Rear half of the box that carries a toy robot's drives. Origin on the floor between the feet; x left, y back, z up, in mm.
- Front half: meets it at y 0, above z 93.5 at y 2; its screw and dowel posts all reach y 2. Dowels 2.3 at x ±6.5, z 90; 2 mm screws at x ±6.5, z 76.5 and x ±28.8, z 96.7.
- Hip servos: 12.2 x 22.6 x 23, cap 4.2, output down at (±19, 0, 67.8), body rearward; plugs need a way out of 6.4 x 4, at z 90.5.
- Hip shafts: 14 across; flange 16.6 x 1.7 from z 63.9; tab 3 wide, radius 9.8, stops at ±38°.
- Arm servos: 8.4 x 19.8 x 17, cap 3, output outward at (±20.85, 2, 107); plugs leave at x ±4.3.
- Shoulders: neck 10.4, x 23.3 to 30.3; collar 12.6 x 2.2 inside it.
- Bottom plate: 17.5 bores round the hips, z 59 to 60.6; screws at (0, 14), (±27.5, 21), z 62.4.
- 100 N down; 100,000 a year.

Shafts with flanges can't be pushed into closed bearings, so the box parts through their axes: at y 0 for the hips and, after a step, at y 2 for the shoulders. This half is an ABS tray with walls of 1.5 mm, into which servos and shafts are laid.

The hips run in 14.2 mm bores. A groove round each flange takes the 100 N and keeps the leg from being pulled out, so the servos give torque only. A window in the back of each bearing lets the stop tab swing and ends its travel.

The bearings run on down as 17.4 mm spigots into the bottom plate, and so locate the box. The plate's rear screws go into three feet; the two at the corners stand out on webs of 1.3 mm.

Openings in the back pass the servos' plugs. The mould opens backward, and a slide forms the feet with their webs.

The model, in CadQuery:

```python
"""Case rear."""

import math
import cadquery as cq

HIP_X, HIP_RANGE = 19, 36
SHOULDER_Y, SHOULDER_Z = 2, 107
DRAFT, RIB, PLAY = 0.6, 1.2, 0.1
PILOT_D = 1.6
CLEAR_D = 2.3
BOSS_D = 4.2
LEAD_IN = 0.3
INSIDE_R = 0.7
TORSO_Z = 59
PLATE_BOSS_Z = 62.4
CORNER_X, CORNER_Y = 27.5, 21
CENTRE_FOOT_Y = 14
SERVO_W = 12.2
SERVO_L = 22.6
SERVO_H = 23
SERVO_CAP_H = 4.2
ARM_SERVO_W = 8.4
ARM_SERVO_L = 19.8
ARM_SERVO_H = 17
ARM_SERVO_CAP_H = 3
CASE_WALL, END_FLOAT, SERVO_FLOAT = 1.5, 0.15, 0.3  # a shaft seats in the case before its servo does
HUB_D = 14
HUB_NECK_D = 10.4
HUB_NECK_L = 7
SHOULDER_HUB_X = 30.3
LUG_R = 8.3
COUPLING_D = 12.6
COUPLING_T = 2.2
COUPLING_X = SHOULDER_HUB_X - HUB_NECK_L - COUPLING_T
ARM_SERVO_X = CASE_WALL / 2 + PLAY + ARM_SERVO_H + ARM_SERVO_CAP_H
HIP_SERVO_Z = 67.8
HIP_FLANGE_Z = 63.9
HIP_FLANGE_T = 1.7
HIP_FLANGE_R = LUG_R
HIP_BORE_R = HUB_D / 2 + PLAY
HIP_SPIGOT_R = HIP_BORE_R + 1.6  # the hip's bearing enters the bottom plate, and so locates the case
HIP_STOP, STOP_R, STOP_W = HIP_RANGE + 2, 9.8, 3  # a tab that stops a leg which is turned by hand
CASE_FLOOR_Y = SERVO_L - SERVO_W / 2 + PLAY
CASE_FRONT_Y, CASE_BACK_Y = -SERVO_W / 2 - PLAY - CASE_WALL, CASE_FLOOR_Y + CASE_WALL
CASE_HALF = HIP_X + SERVO_W / 2 + PLAY + CASE_WALL
CASE_Z = HIP_SERVO_Z + SERVO_CAP_H - SERVO_FLOAT - CASE_WALL
SHELF_Z = HIP_SERVO_Z + SERVO_CAP_H + SERVO_H + SERVO_FLOAT
CASE_TOP_Z = SHOULDER_Z + ARM_SERVO_W / 2 + PLAY + CASE_WALL
SHOULDER_BLOCK_HALF = COUPLING_D / 2 + END_FLOAT + CASE_WALL
SPLIT_STEP_Z, SHOULDER_LAND, ARM_SERVO_RIBS_X = 93.5, 2.3, (4.5, 14)  # the case parts through the hips' axes below, and through the shoulders' above
HIP_LEAD_Z, ARM_LEAD_X, PLUG_WAY_W, PLUG_WAY_H = 90.5, 4.3, 6.4, 4
CASE_SCREWS, CASE_DOWELS, DOWEL_D = [(6.5, 76.5), (-6.5, 76.5)], [(6.5, 90), (-6.5, 90)], 2.3
CASE_EAR_X, CASE_EAR_Z, CASE_EAR_T = 28.8, 96.7, 2.4  # a screw under each shoulder's bearing
CASE_FEET = [(0, CENTRE_FOOT_Y), (CORNER_X, CORNER_Y), (-CORNER_X, CORNER_Y)]
FOOT_D, FOOT_TOP_Z, OUTRIGGER_X, OUTRIGGER_T, OUTRIGGER_Z = 4, 72.6, 26.9, 1.3, 66.5  # each corner's foot stands out from the case on a web
BUTTRESS_X = CORNER_X - FOOT_D / 2 - 0.3  # from here outward each hip's bearing is filled up to the case, and takes that web
FOOT_PILOT = 8
Y, Z = (0, 1, 0), (0, 0, 1)
SIDES = (1, -1)


def sin(degrees):
    return math.sin(math.radians(degrees))


def tan(degrees):
    return math.tan(math.radians(degrees))


def facing(y):
    """An upright workplane at y that looks backward; its coordinates are -x and z."""
    return cq.Workplane(cq.Plane((0, y, 0), (-1, 0, 0), (0, 1, 0)))


def level(z):
    return cq.Workplane("XY", origin=(0, 0, z))


def across(x):
    """An upright workplane at x; its coordinates are y and z."""
    return cq.Workplane("YZ", origin=(x, 0, 0))


def block(x0, x1, y0, y1, z0, z1):
    corner = (min(x0, x1), min(y0, y1), min(z0, z1))
    return cq.Workplane("XY").box(abs(x1 - x0), abs(y1 - y0), abs(z1 - z0), centered=False).translate(corner)


def rod(d, start, way, length, draft=0):
    """A cylinder, or a cone that narrows from its start by the draft."""
    if draft:
        solid = cq.Solid.makeCone(d / 2, d / 2 - length * tan(draft), length, cq.Vector(start), cq.Vector(way))
    else:
        solid = cq.Solid.makeCylinder(d / 2, length, cq.Vector(start), cq.Vector(way))
    return cq.Workplane(obj=solid)


def rounded(w, h, r):
    outline = cq.Sketch().rect(w, h)
    return outline.vertices().fillet(r) if r else outline


def prism(plane, at, w, h, length, draft=0, r=0):
    """A rectangular prism, with corners of radius r, that narrows from its start by the draft."""
    base = plane.center(*at)
    if not draft:
        return base.placeSketch(rounded(w, h, r)).extrude(length)
    inset = length * tan(draft)
    far = rounded(w - 2 * inset, h - 2 * inset, r - inset if r else 0)
    return base.placeSketch(rounded(w, h, r), far.moved(cq.Location(cq.Vector(0, 0, length)))).loft()


def case_body():
    """The outside of both halves, with a block for each shoulder; it narrows backward by the draft."""
    inner, outer, half = ARM_SERVO_X - ARM_SERVO_CAP_H + PLAY, SHOULDER_HUB_X - PLAY, SHOULDER_BLOCK_HALF
    depth = CASE_BACK_Y - CASE_FRONT_Y
    body = prism(facing(CASE_FRONT_Y), (0, (CASE_Z + CASE_TOP_Z) / 2), 2 * CASE_HALF, CASE_TOP_Z - CASE_Z, depth, DRAFT)
    for s in SIDES:
        body = body.union(prism(facing(CASE_FRONT_Y), (s * (inner + outer) / 2, SHOULDER_Z), outer - inner, 2 * half, depth, DRAFT))
    return body


def case_parting():
    """All that lies behind the case's stepped split."""
    step = SPLIT_STEP_Z - PLAY / 2
    return block(-60, 60, 0, 60, 0, step).union(block(-60, 60, SHOULDER_Y, 60, step, 200))


def about_hip(s, edge):
    """A solid of revolution about a hip's axis, from its radii and heights."""
    outline = [(0, edge[0][1]), *edge, (0, edge[-1][1])]
    return cq.Workplane("XZ", origin=(s * HIP_X, 0, 0)).polyline(outline).close().revolve(360, (0, 0), (0, 1))


def hip_bearing(s):
    """The outside of a hip's bearing: a tube from the bottom plate up to the case, which swells round the shaft's flange."""
    r, swell, foot = HIP_SPIGOT_R, HIP_FLANGE_R + PLAY + CASE_WALL, TORSO_Z + PLAY
    low, high = PLATE_BOSS_Z + PLAY, HIP_FLANGE_Z + HIP_FLANGE_T + CASE_WALL
    return about_hip(s, [(r - LEAD_IN, foot), (r, foot + LEAD_IN), (r, low), (swell, low + PLAY), (swell, high), (r, high + PLAY), (r, CASE_Z + CASE_WALL / 2)])


def hip_bore(s):
    low, high = HIP_FLANGE_Z - END_FLOAT, HIP_FLANGE_Z + HIP_FLANGE_T + PLAY / 2
    groove = [(HIP_BORE_R, low), (HIP_FLANGE_R + PLAY, low + PLAY / 2), (HIP_FLANGE_R + PLAY, high - PLAY / 2), (HIP_BORE_R, high)]
    return about_hip(s, [(HIP_BORE_R, TORSO_Z - 10), *groove, (HIP_BORE_R, CASE_Z - 0.3)])


def hip_servo_way(s):
    """In the case's bottom, for the cap of a hip's servo."""
    return prism(level(CASE_Z - 0.4), (s * HIP_X, 1.8), SERVO_W, 15.8, CASE_WALL + 0.6, r=SERVO_W / 2 - PLAY)


def hip_windows(s):
    """In the back of a hip's bearing: for the stop tab, and for the lobe on the servo's cap."""
    half = STOP_R * sin(HIP_STOP + math.degrees(math.asin(STOP_W / 2 / STOP_R)))
    return [block(s * HIP_X - half, s * HIP_X + half, 0, 12, HIP_FLANGE_Z - PLAY, HIP_FLANGE_Z + HIP_FLANGE_T + PLAY / 2),
            block(s * HIP_X - 3, s * HIP_X + 3, 0, 9.7, HIP_SERVO_Z - 0.4, CASE_Z + 0.5)]


def hip_lead_way(s):
    """Passes the hip servo's plug, and leads its wires out to the side."""
    return block(s * (HIP_X - PLUG_WAY_W / 2), s * (CASE_HALF + 1), CASE_FLOOR_Y - 1.2, CASE_BACK_Y + 1, HIP_LEAD_Z - PLUG_WAY_H / 2, HIP_LEAD_Z + PLUG_WAY_H / 2)


def case_room(floor, x0, x1, z0, z1):
    """A room that has those sizes at its floor, and widens toward the split."""
    depth = floor + SHOULDER_Y
    grow = 2 * depth * tan(DRAFT)
    room = prism(facing(floor - depth), (-(x0 + x1) / 2, (z0 + z1) / 2), abs(x1 - x0) + grow, z1 - z0 + grow,
                 depth, DRAFT, INSIDE_R + grow / 2 + PLAY)
    return room.faces(">Y").edges().fillet(INSIDE_R)


def over_feet():
    """All that lies above the feet, whose tops fall away from the half's parting line."""
    return cq.Workplane(cq.Plane((0, 0, FOOT_TOP_Z), (1, 0, 0), (0, tan(DRAFT), 1))).rect(300, 300).extrude(300)


def buttress(s):
    low, high = PLATE_BOSS_Z + 2 * PLAY, FOOT_TOP_Z - PLATE_BOSS_Z + 1
    return rod(2 * (HIP_FLANGE_R + PLAY + CASE_WALL), (s * HIP_X, 0, low), Z, high, -DRAFT)


def outrigger(s):
    """A buttress on the hip's bearing, a web from there to the corner, and the boss for the bottom plate's screw."""
    high, root = FOOT_TOP_Z - PLATE_BOSS_Z + 1, HIP_BORE_R - 2
    return (
        buttress(s)
        .intersect(block(s * BUTTRESS_X, s * 60, -60, 60, 0, 200))
        .union(prism(level(OUTRIGGER_Z), (s * OUTRIGGER_X, (CORNER_Y + root) / 2), OUTRIGGER_T, CORNER_Y - root, high, -DRAFT))
        .union(rod(FOOT_D, (s * CORNER_X, CORNER_Y, PLATE_BOSS_Z), Z, high, -DRAFT))
        .cut(over_feet())
    )


def case_half():
    """Floor and walls, with a half of each of the four bearings."""
    floor, inner, low, shelf = CASE_FLOOR_Y, HIP_X - SERVO_W / 2 - PLAY, CASE_Z + CASE_WALL, SHELF_Z + CASE_WALL
    servo_end, servo_half, chamber = ARM_SERVO_X - ARM_SERVO_CAP_H + PLAY, ARM_SERVO_W / 2 + PLAY, COUPLING_D / 2 + END_FLOAT
    bearing = COUPLING_X + COUPLING_T + END_FLOAT
    rooms = [(-inner + CASE_WALL, inner - CASE_WALL, low, SHELF_Z)]
    for s in SIDES:
        rooms += [(s * inner, s * (CASE_HALF - CASE_WALL), low, SHELF_Z), (s * CASE_WALL / 2, s * servo_end, shelf, SHOULDER_Z + servo_half),
                  (s * (servo_end + CASE_WALL), s * (bearing - PLAY), shelf + 1, SHOULDER_Z + chamber),
                  (s * (servo_end + CASE_WALL + 0.2), s * (CASE_HALF - CASE_WALL), shelf, SHOULDER_Z - chamber - 0.6),
                  (s * (bearing + SHOULDER_LAND), s * (SHOULDER_HUB_X - SHOULDER_LAND - 2 * PLAY), SHOULDER_Z - chamber, SHOULDER_Z + chamber)]
    half = case_body()
    for s in SIDES:
        half = half.union(hip_bearing(s)).union(outrigger(s))
    for s in SIDES:  # the ear for the screw under the shoulder
        half = half.union(prism(facing(CASE_FRONT_Y), (s * (CASE_EAR_X - 0.4), CASE_EAR_Z + 0.4), BOSS_D + 1, BOSS_D + 1,
                                SHOULDER_Y + CASE_EAR_T - CASE_FRONT_Y, DRAFT, 0.5))
    for room in rooms:
        half = half.cut(case_room(floor, *room))
    for s in SIDES:
        hub = (s * SHOULDER_HUB_X, SHOULDER_Y, SHOULDER_Z)
        for x in ARM_SERVO_RIBS_X:  # the shoulder's servo lies on two ribs
            half = half.union(prism(facing(0), (s * x, (SHOULDER_Z - servo_half + shelf - 0.7) / 2),
                                    1, SHOULDER_Z - servo_half - shelf + 0.3, floor + 0.5, -DRAFT))
        half = (
            half.cut(hip_bore(s))
            .cut(hip_servo_way(s))
            .cut(rod(HUB_NECK_D + 2 * PLAY, hub, (-s, 0, 0), HUB_NECK_L + 1, DRAFT))
            .cut(prism(across(s * (servo_end + CASE_WALL / 2) - 1.5), (SHOULDER_Y + 1.1, SHOULDER_Z), 10.6, ARM_SERVO_W, 3, r=ARM_SERVO_W / 2 - PLAY))
            .cut(rod(HUB_NECK_D + 2 * (PLAY + 2 * LEAD_IN), hub, (-s, 0, 0), 2 * LEAD_IN + PLAY, 45))
        )
    return half.intersect(case_parting())


def foot_pilot(x, y, reach=LEAD_IN):
    """A pilot hole across the case's draw, carried so far out of its mouth."""
    return rod(PILOT_D + PLAY / 2 + 2 * reach * tan(DRAFT), (x, y, PLATE_BOSS_Z - reach), Z, FOOT_PILOT + reach, DRAFT)


def arm_servo_cap():
    """The swelling on the case's back that takes the ends of the shoulders' servos."""
    end, half = SHOULDER_Y + ARM_SERVO_L - ARM_SERVO_W / 2 + PLAY + CASE_WALL, ARM_SERVO_X - ARM_SERVO_CAP_H + PLAY + RIB
    return block(-half, half, CASE_FLOOR_Y, end, SHOULDER_Z - ARM_SERVO_W / 2 - PLAY - RIB, CASE_TOP_Z - 0.4)


def centre_foot(inset=0):
    length = CENTRE_FOOT_Y - BOSS_D / 2 if inset else CENTRE_FOOT_Y + BOSS_D / 2
    return prism(facing(0), (0, (CASE_Z + 0.62 + PLATE_BOSS_Z) / 2), BOSS_D + 0.3 - 2 * inset, CASE_Z + 0.9 - PLATE_BOSS_Z - 2 * inset, length, DRAFT)


floor, half, end = CASE_FLOOR_Y, ARM_SERVO_W / 2 + PLAY / 2, SHOULDER_Y + ARM_SERVO_L - ARM_SERVO_W / 2 + PLAY
case = case_half().union(arm_servo_cap()).union(centre_foot()).cut(centre_foot(RIB))
for s in SIDES:
    seat = case_room(end, s * (CASE_WALL + PLAY) / 2, s * (ARM_SERVO_X - ARM_SERVO_CAP_H + PLAY / 2), SHOULDER_Z - half, SHOULDER_Z + half)
    case = case.cut(seat.intersect(block(-60, 60, floor - 1, 60, 0, 200)))
    case = case.cut(prism(facing(floor), (s * ARM_LEAD_X, SHOULDER_Z), PLUG_WAY_H, PLUG_WAY_W, 4, r=1))  # passes the shoulder servo's plug
    for way in [hip_lead_way(s), *hip_windows(s)]:
        case = case.cut(way)
    case = case.cut(rod(CLEAR_D, (s * CASE_EAR_X, SHOULDER_Y, CASE_EAR_Z), Y, CASE_EAR_T))
for x, z in CASE_SCREWS:
    case = case.union(rod(BOSS_D + 0.4, (x, SHOULDER_Y, z), Y, floor - SHOULDER_Y, -DRAFT))
    case = case.cut(rod(CLEAR_D, (x, CASE_BACK_Y, z), (0, -1, 0), 20, -DRAFT))
for x, z in CASE_DOWELS:
    case = case.union(rod(BOSS_D + 0.4, (x, SHOULDER_Y, z), Y, floor - SHOULDER_Y, -DRAFT))
    case = case.cut(rod(DOWEL_D + PLAY, (x, SHOULDER_Y, z), Y, floor - SHOULDER_Y, DRAFT))
for x, y in CASE_FEET:
    case = case.cut(foot_pilot(x, y))

result = case
```
